- Carries a small electronics module outside a finned heat sink on a wafer lift, and shields the fins.
- Datum: heat sink's middle; x to the rear, y up, z outward from the supports' ends; mm.
- Supports: four M3 hexagon standoffs, 6 across flats, at x ±48, y ±20.5.
- Module: four press-in standoffs with 4.2 mm shanks, at x 1 and 36, y ±22.5.
- Heat sink: 110 long, 63 high. Its upright fins fill x ±39.4 and end at z -4; its base lies at z -18.
- Air must rise freely between the fins.
- People brush past the front edge, x = -55.
- Load: under 0.2 kg, and tugs on a cable.
- 400 a year.

A light module on four supports needs only thin sheet: 5052, 1.2 mm thick, cut on the laser to the heat sink's own 110 x 63 mm outline.

The front edge is the one that people touch, so it is folded in toward the heat sink, 8 mm deep over the outside. That puts a rounded bend at the front in place of a cut edge, and stiffens the sheet along its full height. The fold passes in front of the fins, not over them, and ends 11 mm short of the heat sink's base. Top and bottom stay open, so air still rises between the fins.

Four 3.4 mm holes take the support screws. The front pair is far enough from the bend for the hexagon standoffs to sit flat, with about 1 mm to spare. Four 4.2 mm holes take the press-in standoffs, which need no nuts behind the sheet, where the fins leave only 4 mm.

The part in OpenSCAD (millimetres):

```openscad
// Outer plate.

$fn = 96;
eps = 0.01;

SIDES = [-1, 1];
CLEAR_3 = 3.4;
THIN = 1.2;
BEND_R = 1.2;
HEX_GRID = [96, 41];
SINK_L = 110;
SINK_H = 63;
OUTER_FLANGE = 8;
CASE_AT = 18.5;
POST_GRID = [35, 45];
CLINCH_D = 4.2;

function grid(size, x = 0, y = 0) =
    [for (b = SIDES, a = SIDES) [x + a * size[0] / 2, y + b * size[1] / 2]];

function arc(center, r, from, to, steps = $fn / 4) =
    [for (i = [0 : steps])
        let (a = from + (to - from) * i / steps)
        center + r * [cos(a), sin(a)]];

// Thin sheet bent square, with its outer corner on the origin and its legs along x and y.
module angle_section(leg_x, leg_y, thickness = THIN, radius = BEND_R) {
    outer = radius + thickness;
    center = [outer, outer];
    polygon(concat(
        arc(center, outer, 180, 270),
        [[leg_x, 0], [leg_x, thickness]],
        arc(center, radius, 270, 180),
        [[thickness, leg_y], [0, leg_y]]
    ));
}

module holes(points, d) {
    for (point = points)
        translate([point[0], point[1], -eps])
            cylinder(d = d, h = THIN + 2 * eps);
}

HEXES = grid(HEX_GRID);
POSTS = grid(POST_GRID, x = CASE_AT);

difference() {
    translate([-SINK_L / 2, -SINK_H / 2, THIN])
        rotate([-90, 0, 0])
            linear_extrude(SINK_H)
                angle_section(SINK_L, OUTER_FLANGE);
    holes(HEXES, CLEAR_3);
    holes(POSTS, CLINCH_D);
}
```
